This part closes the left of an oven's cabinet and forms the front surface between that wall and the chamber's opening, which starts 81 mm in; 400 a year are needed, for indoor use with the front at up to 65 °C. From its outer face, front face and lower edge, it meets a floor tray with a 20 mm upturned lip inside the wall, a deck whose underside lies at 515.8 mm and whose front flange joins on a 45° line from the outer upper corner, and a rear panel at 568.8 mm depth held by M4 screws 10 mm in, at heights of 32, 262 and 492 mm. The front takes a snap-in catch of 12 × 20 mm centred 56 mm in and 282 mm up, which pulls with 65 N, and four screws 73 mm in at 174, 246, 318 and 390 mm, whose 5 mm shoulders leave 2 mm for the panel and a wave washer and must be free to move 0.5 mm sideways; an M4 screw also enters the wall at 508 mm depth and 290 mm height.

Wall, front surface and rear fixing can be one folded sheet, which saves two corner seams. I use 1.2 mm DC01 steel: of the 2 mm that the shoulders leave, 0.8 mm remains for the wave washer, so the screws never clamp the sheet.

The front flange is 81 mm wide and ends at the opening. The rear flange is 20 mm, with three 5.4 mm holes for clinch nuts, because 1.2 mm sheet is too thin to tap. A third 20 mm flange along the top, 505 mm long, gives the deck a ledge for spot welds. Slits at its ends let it fold without tearing the wall. The front flange is cut at 45° to meet the deck's.

The four shoulder holes are 7 mm, leaving 1 mm all round a 5 mm shoulder: 0.5 mm for movement and the rest for welding scatter. The blank is laser-cut with every hole, folded, welded into the cabinet and powder-coated.

The model, in build123d:

```python
"""Left side."""

from build123d import *

UP = (0, 0, 1)
CUT = Mode.SUBTRACT
WIDTH, DEPTH = 460, 570
BASE_Z = 18
DECK_Z = 535
SHEET = 1.2
LIP = 20
RELIEF = 3 * SHEET
HALF = WIDTH / 2
BACK_Y = DEPTH - SHEET
SIDE_H = DECK_Z - SHEET - BASE_Z
AXIS_Z, OPENING = 300, 149  # the chamber's axis, half the opening in the front
JAMB = HALF - OPENING
BACK_SCREWS = [(s * (HALF - LIP / 2), z) for s in (-1, 1) for z in (50, 280, 510)] + [(0, BASE_Z + LIP / 2)]
BRACKET_Y, BRACKET_Z = 508, 308
CLEAR_M4 = 4.5
CLINCH_M4 = 5.4
LEDGE_FROM = 32
RIM_SCREW_AT, RIM_SCREW_ROW = 157, [72 * (i - 1.5) for i in range(4)]
RIM_HOLE = 7  # under a wave washer; takes up the hot chamber's growth and the scatter of the four welded panels
CATCH_X, CATCH_CUT = -174, (12, 20)


def folded(plane, corners, start, end, t=SHEET, r=None):
    """Bent sheet: its outside corners, anticlockwise in the plane, extruded from start to end."""
    outside = [Vector(p) for p in corners]
    normals = [Vector(UP).cross(b - a).normalized() for a, b in zip(outside, outside[1:])]
    inside = [p + (m + n) * t / (1 + m.dot(n)) for p, m, n in zip(outside, normals[:1] + normals, normals + normals[-1:])]
    with BuildPart(mode=Mode.PRIVATE) as sheet:
        prism(plane, outside + inside[::-1], start, end)
        for points, radius in ((inside, r or t), (outside, (r or t) + t)):
            middles = [plane.offset((start + end) / 2).from_local_coords(p) for p in points[1:-1]]
            fillet([e for e in sheet.edges() if e.center() in middles], radius)
    add(sheet.part)


def prism(plane, corners, start, end, mode=Mode.ADD):
    with BuildSketch(plane.offset(start)) as section:
        Polygon(*corners, align=None)
    extrude(section.sketch, end - start, dir=plane.z_dir, mode=mode)


def holes(plane, places, d, reach=2 * SHEET):
    with BuildSketch(plane) as pattern:
        with Locations(*places):
            Circle(d / 2)
    extrude(pattern.sketch, reach, both=True, mode=CUT)


def block(w, h, start, end, places=((0, 0),), r=0, mode=Mode.ADD):
    with BuildSketch(Plane.XY.offset(start)) as section:
        with Locations(*places):
            RectangleRounded(w, h, r) if r else Rectangle(w, h)
    extrude(section.sketch, end - start, mode=mode)


def side_blank():
    """The left side without its catch hole, from its front lower corner; the front flange is mitred to the deck."""
    with BuildPart() as side:
        folded(Plane.XY, [(LIP, BACK_Y), (0, BACK_Y), (0, 0), (JAMB, 0)], 0, SIDE_H)
        block(2 * SHEET, BACK_Y - 2 * LEDGE_FROM + RELIEF, SIDE_H - RELIEF, SIDE_H, [(0, BACK_Y / 2)], mode=CUT)
        folded(Plane.XZ, [(LIP, SIDE_H), (0, SIDE_H), (0, SIDE_H - LIP)], LEDGE_FROM - BACK_Y, -LEDGE_FROM)
        prism(Plane.XZ, [(RELIEF, SIDE_H), (JAMB, SIDE_H + RELIEF - JAMB), (JAMB, SIDE_H)], -SHEET, 0, CUT)
        holes(Plane.XZ, [(HALF - RIM_SCREW_AT, AXIS_Z - BASE_Z + z) for z in RIM_SCREW_ROW], RIM_HOLE)
        holes(Plane.XZ.offset(-BACK_Y), [(LIP / 2, z - BASE_Z) for x, z in BACK_SCREWS if x < 0], CLINCH_M4)
        holes(Plane.YZ, [(BRACKET_Y, BRACKET_Z - BASE_Z)], CLEAR_M4)
    return side.part


with BuildPart() as side:
    add(side_blank())
    with BuildSketch(Plane.XZ), Locations((HALF + CATCH_X, AXIS_Z - BASE_Z)):
        Rectangle(*CATCH_CUT)
    extrude(amount=-SHEET, mode=CUT)

result = side.part
```
